Design the cover for the handle end of a dry indoor switch box, 3,000 a year. Measure x from the box's centre, y back from the door's face, and z up from the box's top.

- Box: 238 mm wide, back at y 163. Its lips reach in to x ±102, with M5 threads at (±109, 36) and (±109, 128).
- Handle hub: 30 mm journal at (-54, 73). A stop plate welded underneath brings in 20 Nm.
- Padlock bracket: 4 mm rivets at (-88.5, 40.3) and (-96.5, 51.8).
- Hanger rail: M5 screws from above at x -75, 0 and 75, y 144.
- Door catch: 6 mm pivot tenon at (15, 30). Its tongue runs forward at x -3 to 11.5, z -6.25 to -3.25, and must stop after swinging 12° left. Its spring hooks on at x -13, z -8.
- Line shield: back at y 8, M5 screws at x ±60, z -14.

Most neighbours sit on one flat face; only the shield and the catch spring need an upright one. So this is 1.5 mm S235 sheet, laser-cut with a single bend, then powder coated with the holes for the hub, catch pivot, rivets and clinch nuts masked. Powder takes 0.12 mm or more off a hole's diameter, and the pivot and rivets have only 0.1 mm to spare. A die would not pay at 3,000 a year.

The bend makes an apron that hangs 23 mm below the box's top. It is 190 mm wide, so it drops between the box's lips with 7 mm to spare on each side.

A 19.6 mm slot runs through the bend for the catch. The tongue is 14.5 mm wide and the rest is its swing, so the slot's two ends serve as the catch's stops.

The rail and shield screws need threads, but 1.5 mm of sheet holds less than two turns of M5. Their holes are therefore 6.4 mm, for clinch nuts. The hub's hole is 30.3 mm, which leaves 0.3 mm to run in.

CAD program (CadQuery, mm):

```python
"""Top plate."""

from math import cos, radians, tan
import cadquery as cq


def swung(edge, reach, angle):
    """How far aside a lever's edge stands at this reach, once it has turned."""
    return edge / cos(radians(angle)) + reach * tan(radians(angle))


SHEET = 1.5
RUNNING = 0.3
TENON_HOLE = 6.1
M5_HOLE = 5.5
M5_CLINCH = 6.4
RIVET_HOLE = 4.1
EYE = 3
SIDE = 119
BACK = 163
MID = 160
HEIGHT = 278
HIGH = MID + HEIGHT / 2
PLATE_SCREWS = [(x, y) for x in (-109, 109) for y in (36, 128)]
APRON_Y = 8
SHIELD_SCREWS = [(-60, 285), (60, 285)]
CATCH = (15, 30)
CATCH_SWING = 12
TONGUE = (-18, -3.5)
CATCH_ANCHOR = -13
HANDLE, HANDLE_ON, HANDLE_SWING = (-54, 73), -10, 45
JOURNAL = 30
PADLOCK_RIVETS = [(-47, -7), (-47, 7)]
RAIL_SCREWS = [(x, 144) for x in (-75, 0, 75)]

front = APRON_Y + 2 * SHEET
slot = CATCH[0] - swung(-TONGUE[0], CATCH[1] - APRON_Y, CATCH_SWING), CATCH[0] + TONGUE[1]

# apron for shield and catch
apron = (
    cq.Workplane("YZ", origin=(-95, 0, 0))
    .moveTo(20, SHEET)
    .lineTo(front, SHEET)
    .tangentArcPoint((APRON_Y, -SHEET), relative=False)
    .lineTo(APRON_Y, -23)
    .lineTo(APRON_Y + SHEET, -23)
    .lineTo(APRON_Y + SHEET, -SHEET)
    .tangentArcPoint((front, 0), relative=False)
    .lineTo(20, 0)
    .close()
    .extrude(190)
)
notch = cq.Workplane("XY", origin=(slot[0], 0, -7)).box(
    slot[1] - slot[0], APRON_Y + 4, SHEET + 7, centered=False
)

top = cq.Workplane("XY", origin=(0, 0, SHEET))
face = cq.Workplane("XZ")
padlock = cq.Workplane("XY", origin=(*HANDLE, SHEET)).transformed(
    rotate=(0, 0, HANDLE_ON + HANDLE_SWING)
)

plate = (
    cq.Workplane("XY", origin=(-SIDE, front, 0))
    .box(2 * SIDE, BACK - front, SHEET, centered=False)
    .union(apron)
    .cut(notch)
)
plate = (
    plate.copyWorkplane(top)
    .pushPoints(PLATE_SCREWS).hole(M5_HOLE)
    .copyWorkplane(top)
    .pushPoints(RAIL_SCREWS).hole(M5_CLINCH)
    .copyWorkplane(top)
    .pushPoints([CATCH]).hole(TENON_HOLE)
    .copyWorkplane(top)
    .pushPoints([HANDLE]).hole(JOURNAL + RUNNING)
    .copyWorkplane(padlock)
    .pushPoints(PADLOCK_RIVETS).hole(RIVET_HOLE)
    .copyWorkplane(face)
    .pushPoints([(x, z - HIGH) for x, z in SHIELD_SCREWS]).hole(M5_CLINCH)
    .copyWorkplane(face)
    .pushPoints([(CATCH_ANCHOR, -8)]).hole(EYE)
)

result = plate
```
